- Job: the running surface of a driven wheel on an indoor delivery robot.
- Hub: aluminium, with a plain cylindrical rim of 138 mm diameter, 40 mm wide. Its surface can be prepared as needed.
- The axle runs 75 mm above the floor.
- Room beside the rim: 5 mm inboard, 3 mm outboard.
- Load: 306 N on the wheel, 364 N with its suspension fully pressed; up to 218 N of drive or brake force; 1.57 m/s at most.
- The robot turns on the spot, so the wheel also scrubs on hard, dry floors. It mustn't creep round the hub.
- Needed: 300 a year.

Axle height and hub leave 6 mm of radius for a tread that must grip, wear slowly and stay put. I choose TPU, injection moulded straight onto the hub, which stands in the mould. TPU hardly sticks to smooth, bare aluminium, so the rim is first knurled and coated with a bonding primer. A pressed-on band could creep; here the bond holds the tread. It is sheared mainly where the tyre touches the floor: 218 N over some 200 mm², about 1 MPa. A sound primed bond bears several times that.

The tread is 150 mm across in the middle and falls 1 mm in radius toward each side. That crown keeps the contact near the wheel's middle plane, which shortens the scrub in a turn. It also serves as draft: both mould halves open along the axle from a parting line at the largest diameter. The edges are rounded to 3 mm, so no sharp corner drags or chips. The tyre covers the rim's full 40 mm and doesn't overhang it, so the room on both sides stays free.

The model, in build123d:

```python
"""Tyre. Polyurethane, moulded on the hub; its crown is also its draft."""

from build123d import *

WHEEL_D = 150
WHEEL_W = 40
HUB_D = 138
TYRE_R = 3
TYRE_CROWN = 1

shoulder, side = WHEEL_D / 2 - TYRE_CROWN, WHEEL_W / 2
with BuildPart() as part:
    with BuildSketch(Plane.XZ) as section:
        with BuildLine():
            Polyline((shoulder, side), (HUB_D / 2, side), (HUB_D / 2, -side), (shoulder, -side))
            ThreePointArc((shoulder, -side), (WHEEL_D / 2, 0), (shoulder, side))
        make_face()
        fillet([v for v in section.vertices() if v.X > HUB_D / 2 + 1], TYRE_R)
    revolve(axis=Axis.Z)

result = part.part
```
